- Wheel body of a two-wheeled cat toy; the same part serves left and right. 200,000 a year.
- Datum: the toy's centre plane, x outward along the axle.
- Shaft: 5.6 mm with two flats 4.4 mm apart, x 17.8 to 20.7, with a pilot hole for a 2 mm screw whose head is 3.8 mm. Its bearing ends at x 17.8.
- Body: a fixed 19 mm shoulder on the axle ends at x 16.1. Cat hair must not get past it to the shaft.
- Tyre: soft, 7.6 mm wide, centred at x 17.7, free bore 29.4 mm, with a groove 0.6 mm deep round its middle.
- Outer cap: 26.95 mm skirt, seated at x 20.1. Its hollow reaches x 23 at the axle, and 23.6 within a 4.6 mm circle.
- Loads: 50 N outward pull, 5.6 mN m of drive, sideways knocks.

The wheel has to reach over the shoulder, so the rim is a 30 mm ring on a 2.2 mm web, open on both sides. ABS is stiff, and the cap can be cemented to it.

The hub's slot fits the shaft's flats with 0.05 mm of play. Its 1 mm floor lies on the shaft's end, and the screw clamps it there. In a 50 N pull the floor is sheared round the screw's head: 50 / (π × 3.8 × 1) = 4.2 MPa.

Two rings face the body. The outer one overlaps the shoulder by 1.2 mm with a 0.5 mm gap, to keep hair out. The inner one stands 0.35 mm off the shoulder's end and catches the wheel when it is knocked askew.

Outside, a rib 0.6 mm high locks into the tyre's groove. The mould parts on this rib and the gate sits there, so the tyre hides both.

The model, in CadQuery:

```python
"""Rim, built about z, which is the brief's x: z = 0 is the toy's centre plane. One moulding for both sides. Its hub goes over the shaft's flats, and a screw draws its floor onto the shaft's end."""

import math
import cadquery as cq

DRAFT = 1.0
PLAY = 0.05  # between parts that lie against each other
FIT = 0.1  # what a moulded size may stray
LEAD = 0.3  # lead-in chamfers
SHOULDER_D, SHOULDER_X = 19, 16.1
RIB = 1.0
SHAFT_D = 5.6
SHAFT_FLATS = 4.4
SHAFT_END_X = 20.7
BEARING_END_X = 17.8
WHEEL_SCREW_CLEAR = 2.2
TYRE_X = 17.7
RIM_D = 30
RIM_W = 7.4
CAP_D = 27
WEB_X = BEARING_END_X + FIT
WEB_T = 2.2
TYRE_RIB_W = 1.4
TYRE_RIB_H = 0.6
GUARD_D, GUARD_X = SHOULDER_D + 1, 14.9  # lip round the shoulder that keeps hair out
BUMPER_D, BUMPER_X = SHOULDER_D - 1, SHOULDER_X + 0.35  # ring that lands on the shoulder and spares the shaft when a wheel is knocked or prised
HUB_D, HUB_END_X = 9, 21.7


def shaft_end_outline(grow, z):
    """The two flats by which a shaft drives its rim."""
    r, x = SHAFT_D / 2 + grow, SHAFT_FLATS / 2 + grow
    y = math.sqrt(r**2 - x**2)
    return (
        cq.Workplane("XY", origin=(0, 0, z))
        .moveTo(x, y)
        .threePointArc((0, r), (-x, y))
        .lineTo(-x, -y)
        .threePointArc((0, -r), (x, -y))
        .close()
    )


def tyre_seat(grip):
    """Radius and height along the rim's outside: drafted from its middle, where the rib runs round."""
    r, half, rib = RIM_D / 2 + grip, RIM_W / 2, TYRE_RIB_W / 2
    side = [(r - half * math.tan(math.radians(DRAFT)), half), (r, rib + 0.2), (r + TYRE_RIB_H, rib - 0.2)]
    return [(a, TYRE_X - b) for a, b in side] + [(a, TYRE_X + b) for a, b in side[::-1]]


inner, outer, web_top = TYRE_X - RIM_W / 2, TYRE_X + RIM_W / 2, WEB_X + WEB_T
r, guard, hub = CAP_D / 2, GUARD_D / 2, HUB_D / 2
bumper = [(BUMPER_D / 2 - RIB - 0.03, WEB_X), (BUMPER_D / 2 - RIB, BUMPER_X), (BUMPER_D / 2, BUMPER_X), (BUMPER_D / 2 + 0.03, WEB_X)]
rim = (
    cq.Workplane("XZ")
    .polyline([*tyre_seat(0), (r + 0.2, outer), (r, outer - 0.2), (r, web_top), (hub, web_top), (hub - 0.04, HUB_END_X - LEAD), (hub - LEAD, HUB_END_X),
               (0, HUB_END_X), (0, WEB_X), *bumper,
               (guard, WEB_X), (guard + 0.04, GUARD_X), (guard + RIB, GUARD_X), (guard + RIB + 0.04, WEB_X),
               (r + 0.1, WEB_X), (r + 0.2, inner)])
    .close()
    .revolve(360, (0, 0), (0, 1))
    .cut(shaft_end_outline(PLAY / 2, WEB_X).extrude(SHAFT_END_X - WEB_X))
    .cut(shaft_end_outline(LEAD, WEB_X).extrude(LEAD, taper=45))
    .cut(cq.Workplane("XY", origin=(0, 0, SHAFT_END_X)).circle(WHEEL_SCREW_CLEAR / 2).extrude(HUB_END_X - SHAFT_END_X))
)

result = rim
```
